- A throttle needle in a cylinder's end cap must not come out when someone unscrews it under pressure. This part stops it.
- Datum: floor of a round recess in the aluminium cap, 8.5 mm wide and 2.3 deep. A 6 mm bore, chamfered to 6.6, goes on below.
- The needle's head, 5.9 mm, comes up to the floor and must stop there.
- Its 4.5 mm neck has to turn freely and stay within a screwdriver's reach; it rises to 2.9 above the floor.
- Push from below: 85 N at a pressure peak of 30 bar. The needle's thread, M5 x 0.5, adds to this when someone goes on unscrewing against the stop.
- Fitted once, after the needle, and never removed. Nothing may stand above the recess except the neck.
- 3,000 a year.

Since it is never removed, a plain ring, pressed in with retaining compound, does the job and needs no thread or groove in the cap. It is turned and parted off from C360 brass bar, then nickel plated.

The outside is 8.57 mm, 0.07 tight in the recess, with a 0.3 mm chamfer on the lower edge to start it straight. The 4.8 mm hole clears the neck by 0.15 mm all round. It leaves a ledge 0.55 mm wide over the needle's head: 9.2 mm², so 85 N presses with 9 MPa.

The screwdriver pushes harder than the air. Turned on against the ring with 0.5 Nm, at a friction of 0.15, the needle presses with about 610 N, air included. The ledge bears that, at 66 MPa. The press alone may not: 1.5 mm of rim is 40 mm², and at about 100 MPa and the same friction it grips with 600 N. Retaining compound at 10 MPa adds 400 N. Put it on the ring's rim only, so that none runs down to the needle. The grip is an estimate: before the series, push a ring out of a cap; it must stand 800 N.

At 1.8 mm thick the ring lies 0.5 mm below the cap's top.

CAD program (FreeCAD, mm):

```python
"""Needle retainer."""

import FreeCAD as App
import Part
from FreeCAD import Vector

NEEDLE_SPOT_D = 8.5
RETAINER_T = 1.8
RETAINER_BORE = 4.8
RETAINER_PRESS = 0.07
RETAINER_LEAD = 0.3
RETAINER_D = NEEDLE_SPOT_D + RETAINER_PRESS

ring = Part.makeCylinder(RETAINER_D / 2, RETAINER_T)
bottom_edges = [e for e in ring.Edges if e.CenterOfMass.z < 0.01]
ring = ring.makeChamfer(RETAINER_LEAD, bottom_edges)
bore = Part.makeCylinder(RETAINER_BORE / 2, RETAINER_T + 2, Vector(0, 0, -1))
ring = ring.cut(bore)

result = ring
Part.show(result)
```
